- Closes the back of a greased bearing housing, so that grease stays in and dust stays out. It carries no load.
- Datum: the housing's flat back face, z = 0, positive outward. The face reaches at least 34 mm from the thread's axis all round.
- The housing has an M60 × 1 thread from z = −8 mm to the face.
- Inside, a shaft nut of 45 mm diameter reaches z = −2 mm and the shaft's end z = −1 mm. Both turn back and forth.
- A fixed steel rim stands at z = 13 mm behind some of the housings. The cover must come out there without moving the housing.
- Opened only for adjusting the bearings, with hand tools. Indoors.
- 240 a year.

Only 13 mm lie behind the housing, so the cover's length decides the design. Its spigot is 8 mm long, 6.4 mm of it threaded, and its flange 3 mm thick. When the thread runs free, the outer face stands at 11 mm, 2 mm short of the rim, and the cover slides out sideways.

A hex head or a knob would use up that gap. Instead, two 4 mm holes take a pin spanner. They sit on a 53 mm circle, over the threaded ring, where the metal is deep enough for them.

The inside is hollowed to 47 mm, which clears the 45 mm nut by 1 mm all round. The flange is 66 mm wide and seats on the housing; a relief behind it lets the thread run fully home. It is turned and parted from C45 bar, then blackened.

The model, in CadQuery:

```python
"""End cover. Keeps the grease in, and carries no load."""

import cadquery as cq

END_COVER_D = 66
END_COVER_T = 3
END_COVER_THREAD = 60
END_COVER_SPIGOT = 8
END_COVER_ROOM, END_COVER_CIRCLE = 47, 53  # room for the shaft's nut; circle of the pin spanner's holes
SPANNER_D = 4  # holes for a pin spanner


def drilled(d, depth):
    """A blind hole down from z = 0, with the point of a 118 degree drill."""
    return (
        cq.Workplane("XZ")
        .polyline([(0, 0), (d / 2, 0), (d / 2, -depth), (0, -depth - 0.3 * d)])
        .close()
        .revolve(360, (0, 0), (0, 1))
    )


END_COVER_RELIEF, END_COVER_NECK = 1.6, END_COVER_THREAD - 1.6
END_COVER_HOLE_DEPTH = 3

flange = cq.Workplane("XY").circle(END_COVER_D / 2).extrude(END_COVER_T).faces(">Z").edges().chamfer(0.4)

neck = cq.Workplane("XY").circle(END_COVER_NECK / 2).circle(END_COVER_ROOM / 2).extrude(-END_COVER_RELIEF)

thread = (
    cq.Workplane("XY", origin=(0, 0, -END_COVER_SPIGOT))
    .circle(END_COVER_THREAD / 2)
    .circle(END_COVER_ROOM / 2)
    .extrude(END_COVER_SPIGOT - END_COVER_RELIEF)
    .faces("<Z")
    .edges(cq.selectors.RadiusNthSelector(-1))
    .chamfer(0.6)
)

cover = flange.union(neck).union(thread)

hole = drilled(SPANNER_D, END_COVER_HOLE_DEPTH)
for x in (END_COVER_CIRCLE / 2, -END_COVER_CIRCLE / 2):
    cover = cover.cut(hole.translate((x, 0, END_COVER_T)))

result = cover
```
